- Holds a 50 g action camera on the nose of a small quadcopter, and a satellite receiver below it.
- Datum: craft centre, x left, y aft, z up.
- The camera has two 3 mm fingers, rounded to 7.6 mm radius, on the camera's own M5 thumb bolt across the craft at y -23.4, z 34. The M5 nut is a knurled insert, 6.4 mm across and 3.6 long, with a teardrop flange 7.8 mm wide.
- The roof plate lies from z 25 to 27. Its front notch is 17.8 mm wide and runs forward from y -16 to the plate's front edge at y -35.8.
- M2.5 threads lie below the plate at (±13.9, -19.3). The cage's inner faces are at x ±11.4.
- The receiver is 15 x 15 x 4.6 mm, centred at y -25, with its underside at z 20.8.
- A capacitor below reaches z 19. Ahead of y -34 stay above z 24.5, and end by y -47.5: the pilot's camera tilts there. Ahead of y -45.5 also stay 7 mm or more to either side of the middle, where it rises to z 25.4.
- Camera load is about 2 N at full thrust, plus crashes.
- 1,500 a year.

Prongs point up, a pocket opens downward, and something has to grip the roof plate from below. A mould for that would need several slides, which 1,500 a year hardly repay. Nylon powder printing makes it in one piece, and PA12 gives a little in a crash.

Three prongs leave two 3.3 mm gaps for the 3 mm fingers. The middle prong is 2.8 mm thick and the outer ones 3.9 mm. The gaps' floor is at z 26.1: at z 26.4 it would be just 7.6 mm below the bolt, and the fingers would have no room under them. The floor is 0.7 mm thick over the receiver's pocket. The nut is pressed into a 6.3 mm hole in the left prong, and a teardrop recess keeps its flange from turning. The camera's thumb bolt doesn't fit: the right tab's top is only 5 mm below the bolt's axis, and the screw head on it is nearer still, so the knob can't turn. The brief sets the bolt's axis and the screws' places, so no shape of the mount makes room for it. An M5x20 socket-head bolt fits, with a head 8.5 mm across, but it isn't the bolt in the brief. The lead engineer has to choose: accept that bolt and the 4 mm key it needs, or raise the axis and keep the thumb bolt.

The body is 17.2 mm wide and slides into the roof's notch from the front. Two 2 mm tabs lie on the plate under the screws. Two ledges reach under it with 0.3 mm of play and stop the mount from tipping back. Horns run forward between the cage's faces, 0.3 mm clear on each side and 22.2 mm across. Powder printing holds about ±0.3 mm: with only 0.1 mm on each side, horns could come out 22.9 mm across and jam in the 22.8 mm between the faces. The receiver's pocket has 0.3 mm of room all round.

CAD program (CadQuery, mm):

```python
"""Action mount."""

import math
import cadquery as cq

PLATE_T, ARM_T, BAY = 2, 4, 16
ARM_Z = 3
MIDDLE_Z = ARM_Z + ARM_T
DECK_Z = MIDDLE_Z + PLATE_T
ROOF_Z = DECK_Z + BAY
TOP_Z = ROOF_Z + PLATE_T
M25_CLEAR = 2.7
M5_CLEAR = 5.5
CAGE_X = 13.9
MOUNT_Y = -19.3
CHEEK_T = 5
CHEEK_IN = CAGE_X - CHEEK_T / 2
PRONG_X, PRONG_MID, PRONG_GAP, BOLT, FINGER_R = 8.6, 2.8, 3.3, (-23.4, 34), 7.6
PRONG_EDGE, VISOR_RIB = 0.4, [(-39.1, 26.4), (-39.1, 24.6, 0.8), (-36.9, 24.6, 0.8), (-36.9, 26.4)]
PRONG = [(-40.2, 26.2), (-41.2, 27.4), (-41.2, 28.9, 0.5), (-37.3, 30.3, 2), (-24.6, 42.3, 6.6), (-16.3, 37.6, 6.6), (-16.3, TOP_Z), (-20, TOP_Z), (-20, 26.2)]
HORN = [(4.7, -41.2), (10.4, -47), (CHEEK_IN - 0.3, -47), (CHEEK_IN - 0.3, -35.9), (PRONG_X, -30.8), (4.7, -30.8)]  # clear of the cage by what powder printing holds
HORN_SIDE = [(-47, 25.2), (-47, 26.4), (-41.2, 28.9), (-39, 29.4), (-30.8, 29.4), (-30.8, TOP_Z), (-35.9, TOP_Z), (-35.9, 25.2)]
TAB, TAB_T = [(PRONG_X, -30), (9.4, -22.6, 4.5), (16.8, -22.6, 0.6), (16.8, -16.3, 0.6), (PRONG_X, -16.3)], 2
LEDGE, LEDGE_T = [(PRONG_X, -32.4), (CHEEK_IN - 0.4, -32.4, 1), (CHEEK_IN - 0.4, -24, 1), (PRONG_X, -24)], 1.8  # under the top plate, against tipping back
NUT_D = 6.4
NUT_FLANGE = 7.8
NUT_FLANGE_T = 0.6
NUT_GRIP = 0.1
GPS_W, GPS_T, GPS_Y, GPS_Z = 15, 4.6, -25, 20.8
SLIDE = 0.3


def outline(corners, plane="XY", origin=(0, 0, 0)):
    """A closed wire through the corners, each rounded by its radius."""
    spots = [cq.Vector(c[0], c[1]) for c in corners]
    sketch, here = cq.Workplane(plane, origin=origin), None
    for k, corner in enumerate(corners):
        into = (spots[k] - spots[k - 1]).normalized()
        out = (spots[(k + 1) % len(spots)] - spots[k]).normalized()
        turn = into.getAngle(out)
        radius = corner[2] if len(corner) > 2 else 0
        leg = radius * math.tan(turn / 2)
        start, end = spots[k] - into * leg, spots[k] + out * leg
        if here is None:
            sketch = sketch.moveTo(start.x, start.y)
        elif (start - here).Length > 1e-6:
            sketch = sketch.lineTo(start.x, start.y)
        if radius:
            crown = spots[k] + (out - into).normalized() * (radius / math.cos(turn / 2) - radius)
            sketch = sketch.threePointArc((crown.x, crown.y), (end.x, end.y))
        here = end
    return sketch.close()


def teardrop(diameter, plane, origin):
    r = diameter / 2
    return outline([(0, 1.25 * r), (-r, r / 2, r), (-r, -r, r), (r, -r, r), (r, r / 2, r)], plane, origin)


edge = CHEEK_IN - SLIDE
side = (
    outline(HORN, origin=(0, 0, GPS_Z)).extrude(BAY)
    .intersect(outline(HORN_SIDE, "YZ").extrude(CAGE_X))
    .cut(outline([(PRONG_X, TOP_Z + 2.4), (edge, TOP_Z + 0.8), (edge, TOP_Z + 3), (PRONG_X, TOP_Z + 3)], "XZ").extrude(50))
)
tab = (
    outline(TAB, origin=(0, 0, TOP_Z)).extrude(TAB_T)
    .copyWorkplane(cq.Workplane("XY", origin=(0, 0, TOP_Z + TAB_T)))
    .pushPoints([(CAGE_X, MOUNT_Y)])
    .hole(M25_CLEAR + SLIDE, TAB_T + 1)
)
ledge = outline(LEDGE, origin=(0, 0, ROOF_Z - SLIDE)).extrude(-LEDGE_T)

floor = BOLT[1] - FINGER_R - SLIDE  # leaves room under the camera's fingers
gap = [(-37.4, 30), (BOLT[0] - FINGER_R, 30), (BOLT[0] - 4, floor, 5), (-15, floor), (-15, 45), (-37.4, 45)]
inner = PRONG_MID / 2 + PRONG_GAP

mount = (
    outline(PRONG, "YZ").extrude(PRONG_X, both=True)
    .cut(outline(gap, "YZ").extrude(PRONG_X, both=True))
)
for start, end in ((-PRONG_X, -inner), (-PRONG_MID / 2, PRONG_MID / 2), (inner, PRONG_X)):
    prong = outline(PRONG, "YZ", (start, 0, 0)).extrude(end - start)
    mount = mount.union(prong.faces("|X").edges().chamfer(PRONG_EDGE))
mount = mount.union(outline(VISOR_RIB, "YZ").extrude(CHEEK_IN - SLIDE, both=True))
mount = mount.union(
    cq.Workplane("XY", origin=(0, GPS_Y, GPS_Z))
    .rect(2 * PRONG_X, 2 * PRONG_X)
    .extrude(TOP_Z - GPS_Z)
    .edges("|Z")
    .fillet(1.2)
)
for part in (side, tab, ledge):
    mount = mount.union(part).union(part.mirror("YZ"))
for x in (PRONG_MID / 2, -inner):
    mount = mount.cut(outline(gap, "YZ", (x, 0, 0)).extrude(PRONG_GAP))
bolt_plane = cq.Workplane("YZ", origin=(PRONG_X, 0, 0))
mount = mount.copyWorkplane(bolt_plane).pushPoints([BOLT]).hole(M5_CLEAR)
mount = (
    mount.copyWorkplane(bolt_plane)
    .pushPoints([BOLT])
    .hole(NUT_D - NUT_GRIP, PRONG_X - PRONG_MID / 2 - PRONG_GAP / 2)
)
mount = mount.cut(teardrop(NUT_FLANGE + SLIDE, "YZ", (PRONG_X, *BOLT)).extrude(-NUT_FLANGE_T))
mount = mount.cut(
    cq.Workplane("XY", origin=(0, GPS_Y, GPS_Z))
    .rect(GPS_W + 2 * SLIDE, GPS_W + 2 * SLIDE)
    .extrude(GPS_T)
    .edges("|Z")
    .fillet(0.5)
)  # the satellite receiver's pocket

result = mount
```
